A cross-piece joins the two rails of a stacker's innermost mast stage, a little below half its height. Datum: the middle, at the rails' front faces; y runs toward the forks.
- Rails: front faces from x = 270 to 320 on both sides.
- Lift ram: 75 mm at y = 45. Its collar, 88 mm across, bears down on the part.
- Two chain anchors, M16, at (±65, -20), each pull up with 7 kN.
- Chains of 16 mm pass at (±285, -30).
- Rubber grips for 30 mm holes: (±285, -72) and (-108, -20).
- Encoder below: M5 screws from above at (±22, -39), 10 mm nozzle at (-24, -9).
- Box below: M5 screws from below at (-235, -26) and (-145, -26).
- Keep clear: parts of the fixed mast at x = ±315, at y = -78 within x = ±210, and at y = -94 from there to x = ±255. The carriage passes at y = 15 beyond x = ±240, at y = 90 inside that, and at y = 103 within x = ±35, with flanks at 45 degrees. A switch's roller on it reaches forward to y = 84, from x = -76 to -54.
- 120 a year.

Everything here passes through or hangs on one level, so a single flat plate does it: S355, 20 mm thick, laser-cut with all its holes from 12 mm up. The four for M5 screws are too narrow for the laser in 20 mm plate, so they are drilled, and the two for the box are tapped.

The anchors pull up right beside the ram, and its collar pushes down from above. The force closes over about 48 mm of plate instead of bending the whole span between the rails.

The outline follows what moves past. Between the rails only a tapering tongue remains round the ram, up to y = 97, which leaves the carriage 6 mm. In front, the middle stays at y = -50, clear of the fixed mast's boxes. Ears at both ends reach to -97 to hold the hose and cable grips. The plate is 620 wide, so 5 mm remain at each side.

The ram's hole is 76, which steadies the barrel and still lets it slide in. The chains have 28 mm holes, 6 mm clear all round.

The model, in build123d:

```python
"""Inner tie. Steadies the centre ram under its collar and anchors the free-lift chains; its ears lead hose and cable.

y is measured from the truck's origin: the rails' front faces lie at y = 930. The plate's underside lies on z = 0."""

import math
from build123d import *

MAST_Y = 990
RAIL_D = 120
RAIL_FRONT = MAST_Y - RAIL_D / 2
FOOT_T = 20
SIDE_RAM_X = 350
SIDE_RAM_Y = 900
CENTRE_RAM_Y = 975
CENTRE_RAM = (75, 63, 50)
CHAIN_R = 65
CHAIN_X = 65
SHEAVE_W = 28
HOSE_SHEAVE_W = 22
WIRE_PEG = (-24, 14)
YOKE_LEG = 15
HOSE_Y = SIDE_RAM_Y - SHEAVE_W / 2 - 2 - YOKE_LEG - HOSE_SHEAVE_W / 2
INNER_TIE_Y = 880
INNER_TIE_HALF = 310
GRIP_HOLE = 30
CABLE_WAY_X = -108
FREE_WIRE_Y = INNER_TIE_Y + 41
STAGE_BOX = (-190, 904)
STAGE_BOX_SCREWS = 90
CLEAR = {3: 3.4, 4: 4.5, 5: 5.5, 6: 6.6, 8: 9, 10: 11, 12: 13.5, 16: 17.5}  # ISO 273, medium
DEBURR = 0.3  # cut edges that a hand meets are broken so far, on both faces of the sheet


def mirrored(points):
    """The right half of an outline, then the left."""
    return [*points, *[(-x, y) for x, y in reversed(points) if x]]


def outline(points, radii=0):
    """A polygon with one corner radius, or one for each corner."""
    radii = radii if isinstance(radii, list) else [radii] * len(points)
    with BuildSketch() as shape:
        Polygon(*points, align=None)
        for point, r in zip(points, radii):
            if r:
                fillet(shape.vertices().sort_by_distance((*point, 0))[0], r)
    return shape.sketch


def break_edges(sheet, t, size, sunk=Vector()):
    """Chamfers the outline and the cut-outs on both faces of a sheet t thick; screw holes only on a face that looks along sunk. Size 0 leaves it as cut."""
    if size:
        skins = [face for face in sheet.faces() if 2 * face.area > t * sum(edge.length for edge in face.edges())]
        rims = [edge for face in skins for wire in face.wires() if wire.length > math.pi * CLEAR[16] + 1 or face.normal_at().dot(sunk) > 0.99 for edge in wire.edges()]
        chamfer([edge for edge in rims if rims.count(edge) == 1], size)


def holes(d, points):
    with Locations(*points):
        Circle(d / 2, mode=Mode.SUBTRACT)


def pair(x, z, apart):
    return [(x - apart / 2, z), (x + apart / 2, z)]


FREE_ENCODER_FOOT = pair(0, INNER_TIE_Y + 11, 44)
deburr = DEBURR

run, ear = SIDE_RAM_X - CHAIN_R, HOSE_Y - 25
right = [(run - 55, INNER_TIE_Y), (run - 14, ear), (INNER_TIE_HALF, ear), (INNER_TIE_HALF, RAIL_FRONT), (130, RAIL_FRONT), (30, CENTRE_RAM_Y + 52)]
radii = [20, 10, 10, 0, 30, 30]
with BuildPart() as plate:
    with BuildSketch():
        add(outline(mirrored(right), radii + radii[::-1]))
        holes(CENTRE_RAM[0] + 1, [(0, CENTRE_RAM_Y)])
        holes(CLEAR[16], mirrored([(CHAIN_X, CENTRE_RAM_Y - CHAIN_R)]))
        holes(28, mirrored([(run, SIDE_RAM_Y)]))
        holes(GRIP_HOLE, [*mirrored([(run, HOSE_Y)]), (CABLE_WAY_X, CENTRE_RAM_Y - CHAIN_R)])
        holes(CLEAR[5], FREE_ENCODER_FOOT)
        holes(12, [(WIRE_PEG[0], FREE_WIRE_Y)])  # for the nozzle of the encoder, which hangs under it
        holes(5, pair(*STAGE_BOX, STAGE_BOX_SCREWS))
    extrude(amount=FOOT_T)
    break_edges(plate, FOOT_T, deburr)

result = plate.part
```
